This part closes the front of a robot forearm's roll gearbox and carries the whole forearm. Datum: the gear case's front face, on the roll axis; angles run from y toward z.

The roll shaft turns in a crossed roller bearing, 120 mm outside and 16 wide, whose rear face stands 12 mm ahead of the datum. Behind it a 118 mm hub reaches 6 mm past the datum. The countershaft lies 82.5 mm out at -56°; its 37 x 12 mm ball bearing starts at the datum and must not be pinched endwise.

A cap with a 2.2 mm spigot clamps the large bearing by twelve M5 screws on a 136 mm circle. The case's outline is a 178 mm circle joined to an 86 mm circle, 133.5 mm out at -56°. It offers eight M5 threads, six of them on a 166 mm circle, from 4° to 244° in steps of 48°, and two 33 mm from the 86 mm circle's centre, at -126° and 14° about it. Two 6 mm pins stand on the 166 mm circle at 42° and 222°.

The forearm loads the bearing with about 320 N m, and the countershaft with about 3 kN at peak. Grease inside, kept in by flange sealant in the joints to the case and the cap; 60 a year.

Two bearing seats of different size on an odd outline suit a small sand casting in A356, cored through the middle and milled on both faces.

It is 30 mm thick over the bearing. The bearing ends at 28 mm, so the cap's 2.2 mm spigot touches the ring while 0.2 mm stays open at the face, and the cap really clamps. The ring rests on a shoulder with a 108 mm bore. Behind that, a 122 mm pocket gives the hub 2 mm all round.

The small bearing slips into a seat 12.3 mm deep. The extra 0.3 mm lets the countershaft float. A local boss leaves about 6 mm of metal over the seat.

The flange round the outline is 11.5 mm thick, and the eight M5 heads are sunk to leave 10 mm under them. Shared evenly, 320 N m pulls the worst screw with about 4 x 320 / (8 x 0.166) = 1 kN. An M6 grease port sits over the small end of the outline.

The part in CadQuery (millimetres):

```python
"""Gear case nose. x runs forward along the roll axis; the datum, the gear case's front face, is x = 376."""

import math
import cadquery as cq

PITCH = {5: 0.8, 6: 1}
CLEARANCE = {5: 5.5}
COUNTERBORE = {5: 10, 6: 11}
LEAD_IN = 0.5
GRIP = 0.01
END_FLOAT = 0.3  # behind a ball bearing that slips into a blind seat, so that the housing can't pinch its shaft
DRILL_POINT = 140


def polar(radius, angle, centre=(0, 0)):
    return centre[0] + radius * math.cos(math.radians(angle)), centre[1] + radius * math.sin(math.radians(angle))


def circle_of(across, angles, centre=(0, 0)):
    return [polar(across / 2, a, centre) for a in angles]


def spaced(count, first=0):
    return [first + 360 * k / count for k in range(count)]


def spun(section, centre=(0, 0)):
    """Revolves a section of (radius, level) points about an axis along x through centre (y, z)."""
    return (
        cq.Workplane("XY", origin=(0, *centre))
        .polyline([(level, r) for r, level in section])
        .close()
        .revolve(360, (0, 0, 0), (1, 0, 0))
    )


def bores(diameter, start, end, places):
    """Round cutters from x = start to end."""
    return cq.Workplane("YZ", origin=(start, 0, 0)).pushPoints(places).circle(diameter / 2).extrude(end - start)


def centres(a, b):
    return a[0] * (a[1] + b[1]) / 2


DOWEL = (6, 16)
STOCK = 3  # left on castings where they are machined
GEAR_CASE_FRONT = 376
NOSE_FRONT = 406
# module, teeth
MOTOR_PINION = (1, 12)
ROLL_GEAR = (1.5, 98)
COUNTER_GEAR = (1.5, 12)
ROLL_WHEEL_GEAR = (1, 90)
ROLL_ANGLE = -56
COUNTER_AT = polar(centres(ROLL_GEAR, COUNTER_GEAR), ROLL_ANGLE)
ROLL_MOTOR_AT = polar(centres(ROLL_WHEEL_GEAR, MOTOR_PINION), ROLL_ANGLE, COUNTER_AT)
FRONT_BEARING = (80, 120, 16)
COUNTER_BEARING = (12, 37, 12)
FRONT_BEARING_AT = 388
GEAR_CASE = [(0, 0, 89), (*ROLL_MOTOR_AT, 43)]
NOSE_DOWELS = circle_of(166, (42, 222))
ROLL_CAP_SCREWS = circle_of(136, spaced(12, ROLL_ANGLE + 15))
NOSE_SCREWS = circle_of(166, range(4, 245, 48)) + circle_of(66, (ROLL_ANGLE - 70, ROLL_ANGLE + 70), ROLL_MOTOR_AT)
NOSE_SCREW_SEAT = GEAR_CASE_FRONT + 10
ROLL_PLUG_SEAT = GEAR_CASE_FRONT + 9.5
NOSE_BORE = 108  # the shoulder behind the bearing's outer ring
COUNTER_SEAT_FLOOR = GEAR_CASE_FRONT + COUNTER_BEARING[2] + END_FLOAT


def case_outline(level, inset):
    """A belt round the two wheels of the gear case."""
    (*hub, hub_radius), (*motor, motor_radius) = GEAR_CASE
    lean = math.degrees(math.acos((hub_radius - motor_radius) / math.dist(hub, motor)))
    first, last = ROLL_ANGLE + lean, ROLL_ANGLE - lean
    big, small = hub_radius - inset, motor_radius - inset
    return (
        cq.Workplane("YZ", origin=(level, 0, 0))
        .moveTo(*polar(big, first, hub))
        .threePointArc(polar(big, ROLL_ANGLE + 180, hub), polar(big, last, hub))
        .lineTo(*polar(small, last, motor))
        .threePointArc(polar(small, ROLL_ANGLE, motor), polar(small, first, motor))
        .close()
        .val()
    )


# The casting: drafted flange, barrel and the counter bearing's boss
flange = cq.Solid.makeLoft(
    [
        case_outline(GEAR_CASE_FRONT - STOCK, -0.5),
        case_outline(GEAR_CASE_FRONT + 9, 0),
        case_outline(GEAR_CASE_FRONT + 11.5, 2.5),
    ],
    True,
)
barrel = spun([
    (0, GEAR_CASE_FRONT), (78, GEAR_CASE_FRONT), (77, GEAR_CASE_FRONT + 12),
    (75, NOSE_FRONT + STOCK), (0, NOSE_FRONT + STOCK),
])
boss = spun([
    (0, GEAR_CASE_FRONT + 8), (27, GEAR_CASE_FRONT + 8),
    (23, GEAR_CASE_FRONT + 19), (0, GEAR_CASE_FRONT + 19),
], COUNTER_AT)
nose = cq.Workplane(obj=flange).union(barrel).union(boss)

# Both end faces are machined
nose = nose.intersect(
    cq.Workplane("YZ", origin=(GEAR_CASE_FRONT, 0, 0)).rect(400, 400).extrude(NOSE_FRONT - GEAR_CASE_FRONT)
)

# Front bearing's seat and shoulder, and the relief behind
seat = FRONT_BEARING[1] / 2
nose = nose.cut(spun([
    (0, GEAR_CASE_FRONT), (61, GEAR_CASE_FRONT), (61, FRONT_BEARING_AT - 5),
    (NOSE_BORE / 2, FRONT_BEARING_AT - 5), (NOSE_BORE / 2, FRONT_BEARING_AT),
    (seat, FRONT_BEARING_AT), (seat, NOSE_FRONT - LEAD_IN), (seat + LEAD_IN, NOSE_FRONT), (0, NOSE_FRONT),
]))

# Counter bearing's blind seat
seat = (COUNTER_BEARING[1] + GRIP) / 2
nose = nose.cut(spun([
    (0, GEAR_CASE_FRONT), (seat + LEAD_IN, GEAR_CASE_FRONT), (seat, GEAR_CASE_FRONT + LEAD_IN),
    (seat, COUNTER_SEAT_FLOOR), (15, COUNTER_SEAT_FLOOR),
    (15, COUNTER_SEAT_FLOOR + 0.5), (0, COUNTER_SEAT_FLOOR + 0.5),
], COUNTER_AT))

# Dowels, and screws to the gear case
nose = (
    nose.cut(bores(DOWEL[0], GEAR_CASE_FRONT, GEAR_CASE_FRONT + 14, NOSE_DOWELS))
    .cut(bores(COUNTERBORE[5], NOSE_SCREW_SEAT, NOSE_SCREW_SEAT + 14, NOSE_SCREWS))
    .cut(bores(CLEARANCE[5], GEAR_CASE_FRONT - 4, NOSE_SCREW_SEAT, NOSE_SCREWS))
)

# Tapped holes for the roll cap's screws
thread_end = NOSE_FRONT - 12 - 2 * PITCH[5]
drill_end = thread_end - 2 * PITCH[5]
drill = round(5 - PITCH[5] + 0.01, 1) / 2
for place in ROLL_CAP_SCREWS:
    nose = nose.cut(spun([
        (0, NOSE_FRONT), (2.5, NOSE_FRONT), (2.5, thread_end), (drill, thread_end), (drill, drill_end),
        (0, drill_end - drill / math.tan(math.radians(DRILL_POINT / 2))),
    ], place))

# The grease plug's spot face and thread
nose = (
    nose.cut(bores(COUNTERBORE[6], ROLL_PLUG_SEAT, ROLL_PLUG_SEAT + 3, [ROLL_MOTOR_AT]))
    .cut(bores(6, GEAR_CASE_FRONT - 2.5, ROLL_PLUG_SEAT, [ROLL_MOTOR_AT]))
)

result = nose
```
